A toothed belt drives the hollow input hub of a robot's forearm reducer. This part sits on that hub. Distances count outward from the hub's end face.

- Hub: Ø72 outside, Ø58 bore, six M3 threads on a 65 mm circle in its end.
- Belt: HTD 5M, 12 mm wide, running from 4 to 16 mm. The motor's pulley has 28 teeth and a flange on each side; the hub must turn at half its speed.
- A Ø56 tube passes through the hub and turns at a different speed.
- A fixed cover boss, Ø76 at its end, begins at 19 mm. The housing's face lies 22 mm behind the hub's end.
- Torque 2.5 N·m, 7.5 at starts; 2,750 rpm; dry.
- 400 a year.

Half speed from 28 teeth means 56, which gives an outside diameter of 88 mm. That is wide enough for the screws to sit inside the toothed rim, so the pulley ends 17 mm out and clears the cover's boss by 2 mm.

A Ø72.04 bore, 4 mm deep, slips over the hub and centres the pulley. A 5 mm web with six 3.4 mm holes lies on the hub's end. Its Ø58 opening clears the tube by 1 mm all round. In front, a Ø74 recess lets the screws in and leaves about 4.8 mm of metal under the grooves.

The toothed face is 14 mm for the 12 mm belt. One 1 mm flange, Ø93, on the inner side is enough, because the motor's pulley already guides the belt on both sides. The load is light, so 6061-T6 is turned, then grooved and drilled on the mill.

CAD program (CadQuery, mm):

```python
"""J4 pulley. z points outward, and the hub's end face lies at z = 5."""

import math
import cadquery as cq


def polar(radius, angle, centre=(0, 0)):
    return (centre[0] + radius * math.cos(math.radians(angle)), centre[1] + radius * math.sin(math.radians(angle)))


PLAY = 0.04  # on the diameter of a spigot that locates
CLEAR = {3: 3.4}
ELBOW_BACK = 82
J4_HUB = 72
J4_HUB_BORE = 58
J4_HUB_END = 60
BELT_PITCH = 5
PITCH_LINE = 0.57
GROOVE_DEPTH, GROOVE_R, GROOVE_FLANK, GROOVE_TIP = 2.16, 1.56, 7, 0.48  # the 5M groove of JB/T 7512.2: a round root, flared flanks and round tips
J4_TEETH = (28, 56)
MOTOR_PLATE = 4
J4_SPACER = 12  # holds the motor's plate off the housing's face
J4_MOTOR_X = ELBOW_BACK - J4_SPACER
PULLEY_HUB = 7
PULLEY_FLANGE = 1
TEETH_FROM = PULLEY_HUB + PULLEY_FLANGE


def pulley_d(teeth):
    return teeth * BELT_PITCH / math.pi - 2 * PITCH_LINE


J4_PULLEY_X = J4_MOTOR_X - MOTOR_PLATE - 1
HUB_DEPTH = J4_PULLEY_X - J4_HUB_END

teeth = J4_TEETH[1]
width = 14
start = 1
end = TEETH_FROM + width
chamfer = 0.3


def groove_side(teeth):
    """One side of a groove on +x: the centre of its root, the foot and head of its flank, the centre of its tip, and where that meets the outside."""
    r, flank = pulley_d(teeth) / 2, math.radians(GROOVE_FLANK)
    root = (r - GROOVE_DEPTH + GROOVE_R, 0)
    length = math.sqrt((r - GROOVE_TIP) ** 2 - (GROOVE_R + GROOVE_TIP - root[0] * math.sin(flank)) ** 2) - root[0] * math.cos(flank)
    foot = polar(GROOVE_R, 90 + GROOVE_FLANK, root)
    head = polar(length, GROOVE_FLANK, foot)
    tip = polar(GROOVE_TIP, 90 + GROOVE_FLANK, head)
    return root, foot, head, tip, tuple(v * r / (r - GROOVE_TIP) for v in tip)


def groove(teeth):
    root, foot, head, tip, land = groove_side(teeth)
    tip_angle = math.degrees(math.atan2(tip[1], tip[0]))
    middle = polar(GROOVE_TIP, (tip_angle + GROOVE_FLANK - 90) / 2, tip)
    return (
        cq.Workplane("XY", origin=(0, 0, TEETH_FROM))
        .moveTo(*foot)
        .lineTo(*head)
        .threePointArc(middle, land)
        .lineTo(land[0] + 2, 0)
        .lineTo(land[0], -land[1])
        .threePointArc((middle[0], -middle[1]), (head[0], -head[1]))
        .lineTo(foot[0], -foot[1])
        .threePointArc((root[0] - GROOVE_R, 0), foot)
        .close()
        .extrude(width)
    )


# (radius, z) corners of the turned piece
hub_r, flange_r, teeth_r = 80 / 2, 93 / 2, pulley_d(teeth) / 2
seat_r, bore_r, recess_r = (J4_HUB + PLAY) / 2, J4_HUB_BORE / 2, 74 / 2
outside = [
    (hub_r - chamfer, start),
    (hub_r, start + chamfer),
    (hub_r, PULLEY_HUB),
    (flange_r - chamfer, PULLEY_HUB),
    (flange_r, PULLEY_HUB + chamfer),
    (flange_r, TEETH_FROM - chamfer),
    (flange_r - chamfer, TEETH_FROM),
    (teeth_r, TEETH_FROM),
    (teeth_r, end - chamfer),
    (teeth_r - chamfer, end),
]
inside = [
    (seat_r + chamfer, start),
    (seat_r, start + chamfer),
    (seat_r, HUB_DEPTH),
    (bore_r + chamfer, HUB_DEPTH),
    (bore_r, HUB_DEPTH + chamfer),
    (bore_r, HUB_DEPTH + 5 - chamfer),
    (bore_r + chamfer, HUB_DEPTH + 5),
    (recess_r, HUB_DEPTH + 5),
    (recess_r, end - chamfer),
    (recess_r + chamfer, end),
]
wheel = cq.Workplane("XZ").polyline(outside + inside[::-1]).close().revolve(360, (0, 0), (0, 1))

gap = groove(teeth).val()
gaps = cq.Workplane("XY").polarArray(0, 0, 360, teeth).eachpoint(lambda place: gap.moved(place))

screws = (
    cq.Workplane("XY", origin=(0, 0, HUB_DEPTH - 1))
    .polarArray(65 / 2, 0, 360, 6)
    .circle(CLEAR[3] / 2)
    .extrude(6)
)

result = wheel.cut(gaps).cut(screws)
```
